This coil carries a breaker's 16 A load and must pull in a steel core when a short circuit occurs. The core starts to move at about 640 ampere-turns, and that must happen between 80 and 160 A. 500,000 a year.

Origin on the coil's axis, at the inner face of the yoke's lower leg. The upper leg is 15 mm higher, and the yoke's wall is 7 mm in front of the axis. An insulated bobbin, 8.9 mm across, fills the middle. Two copper strips, to be joined by welding, face the axis from 6.2 mm behind it. One is flat from height -3.8 to 0, the other from 18 to 22.7. Both extend from 1.9 to 6.4 mm to the left of the axis. The legs of the yoke end 4.5 mm behind the axis and are 9 mm wide.

The ampere-turns fix the count between 4 and 8 turns. I take 6.75, which starts the core at 640 / 6.75 = 95 A and leaves room for the current to rise before the latch lets go.

The three-quarter turn is deliberate. With it, both ends leave the coil toward the same corner, 5.4 mm behind the axis and 5.4 mm to the left. There they bend parallel to the axis, pass the yoke's legs with about 0.4 mm to spare, and lie flat against the two strips.

The wire is 1.6 mm copper, 2 mm2, wound on a mandrel. Its turns have about 2 milliohm and lose 0.5 W at 16 A. The inside is 9.2 mm, clear of the bobbin, and the outside stays 0.8 mm from the yoke's wall. The 1.72 mm pitch keeps neighbouring turns 0.12 mm apart. Enamel insulates them, and the ends stay bare for welding.

CAD program (build123d, mm):

```python
"""Heavy coil. Its origin lies on the axis, 1.5 mm above the inner face of the yoke's lower leg.
Seen from the front, x points to the viewer, y to the right and z up."""

from build123d import *

COIL_WIRE = 1.6
COIL_R = 5.4
COIL_PITCH = 1.72
COIL_TURNS = 6.75
COIL_BEND = 2


def polar(r, angle):
    return Vector(r, 0).rotate(Axis.Z, angle)


HEAVY_COIL = dict(wire=COIL_WIRE, r=COIL_R, pitch=COIL_PITCH, angles=(-90, 360 * COIL_TURNS - 90),
                  legs=(COIL_R, COIL_R), hooks=(-5.3, 9), bend=COIL_BEND)


def swept(path, wire):
    with BuildPart() as part:
        with BuildSketch(Plane(path @ 0, z_dir=path % 0)):
            Circle(wire / 2)
        sweep(path=path)
    return part.part


def wound(wire, r, pitch, angles, legs, hooks=(0, 0), bend=0):
    rise = pitch * (angles[1] - angles[0]) / 360
    with BuildLine() as path:
        add(Edge.make_helix(pitch, rise, r).rotate(Axis.Z, angles[0]))
        for angle, leg, hook, way, z in zip(angles, legs, hooks, (-90, 90), (0, rise)):
            root = polar(r, angle) + (0, 0, z)
            tip = root + polar(leg, angle + way)
            FilletPolyline(root, tip, tip + (0, 0, hook), radius=bend) if hook else Line(root, tip)
    return swept(path.wire(), wire)


result = wound(**HEAVY_COIL)
```
